On the side of a robot's forearm a belt room lies open. Close it against spatter, dust and knocks from fixtures.

Datum is the wrist axis, square to the rim; u runs back along the arm, w up; mm.

- Rim outline: radius 54 round the datum; radius 30 round (362, 40), (362, −76) and (304, −76); a hollow corner of radius 60 round (210, −130). The rim wall is 10 wide.
- M4 threads at (−49, 0), (10, 49.5), (180, 57), (350, 64.5), (387, −24), (333, −101), (190, −63) and (10, −50).
- A foam gasket on the rim, 1 thick when pressed.
- A cable cassette, 70 across at the datum, rises 22.5 above the rim. Its tail, 26 wide, rises 20.5 and reaches back to u = 79. Two leads, 5 thick, come up behind the tail and bend into its end; they reach back to u = 99 and rise 18.5.
- The belt motor's shaft end, at (330, −58), rises 12 above the rim. The motor's lead, 8 thick, crosses from (355, −2) to (373, −70) and rises 14.
- It rides at the far end of the arm, so it should be light.
- 400 a year; tooling for one piece must stay below €15,000.

The cassette calls for a dish, not a flat lid, and the outline has a hollow corner. Folded sheet can't follow that, and a drawing tool for a shell 446 mm long would break the tooling limit. A sand casting needs only a simple pattern. A356 keeps it light at the end of the arm.

The dish is 27 mm high with a 4 mm roof. Its ceiling is at 23 mm, and the gasket adds 1, so the cassette has 1.5 mm of air. The side walls are about 4 mm thick and lean inward, which lets the pattern draw, and a bevel round the top glances off fixtures.

A flange about 10 mm wide follows the rim. At each of the eight screws an 8 mm spot face leaves exactly 5 mm under the head, so one screw length serves all. Besides holes and spot faces, only the joint face is machined; the rest stays as cast and is painted.

CAD program (CadQuery, mm):

```python
"""Belt cover. The wrist axis lies at x = -1040, z = 0, and the joint face at y = 104, with the dish toward +y.
The brief's u is x + 1040 and its w is z; places in the outline and the screw pattern are given as (z, x)."""

import math
import cadquery as cq


def polar(r, angle, at):
    return at[0] + r * math.cos(math.radians(angle)), at[1] + r * math.sin(math.radians(angle))


def grown(outline, by):
    return [(u, v, r + by) for u, v, r in outline]


FOREARM = 1040
J5_AT = (0, -FOREARM)
MEMBER_OUTLINE = [(*J5_AT, 54), (40, -678, 30), (-76, -678, 30), (-76, -736, 30), (-130, -830, -60)]
MEMBER_RIM = 104
BELT_COVER_FLANGE, BELT_COVER_HEIGHT, BELT_COVER_WALL = 5, 27, 4
BELT_COVER_SCREWS = [(0, -1089), (49.5, -1030), (57, -860), (64.5, -690), (-24, -653), (-101, -707), (-63, -850), (-50, -1030)]
CLEARANCE = 4.5
SPOT_FACE = 8


def tangents(outline):
    """The straight from each corner of an outline to the next."""
    lines = []
    for (u0, v0, r0), (u1, v1, r1) in zip(outline, outline[1:] + outline[:1]):
        normal = math.degrees(math.atan2(v1 - v0, u1 - u0) - math.acos((r0 - r1) / math.hypot(u1 - u0, v1 - v0)))
        lines.append((polar(r0, normal, (u0, v0)), polar(r1, normal, (u1, v1))))
    return lines


def figure(outline, level):
    lines = tangents(outline)
    sketch = cq.Workplane("ZX", origin=(0, level, 0)).moveTo(*lines[0][0])
    for (start, end), following in zip(lines, lines[1:] + lines[:1]):
        sketch = sketch.lineTo(*end).tangentArcPoint(following[0], relative=False)
    return sketch.close().val()


def tapered(outline, levels):
    """An outline that is grown by so much at each level: draft, and bevelled edges."""
    wires = [figure(grown(outline, by), level) for level, by in levels]
    return cq.Workplane(obj=cq.Solid.makeLoft(wires, True))


top = MEMBER_RIM + BELT_COVER_HEIGHT
flange = MEMBER_RIM + BELT_COVER_FLANGE + 1
ceiling = top - BELT_COVER_WALL

form = tapered(MEMBER_OUTLINE, [(MEMBER_RIM, -0.075), (flange, -0.3)]).union(
    tapered(MEMBER_OUTLINE, [(flange - 1, -10), (top - 4, -12), (top, -16)])
)
rooms = tapered(MEMBER_OUTLINE, [(MEMBER_RIM - 3, -13.5), (ceiling - 2, -16), (ceiling, -18)])

# screws, with spot faces that leave the flange at its nominal thickness
result = (
    form.cut(rooms)
    .copyWorkplane(cq.Workplane("ZX", origin=(0, flange, 0)))
    .pushPoints(BELT_COVER_SCREWS)
    .cboreHole(CLEARANCE, SPOT_FACE, flange - MEMBER_RIM - BELT_COVER_FLANGE)
)
```
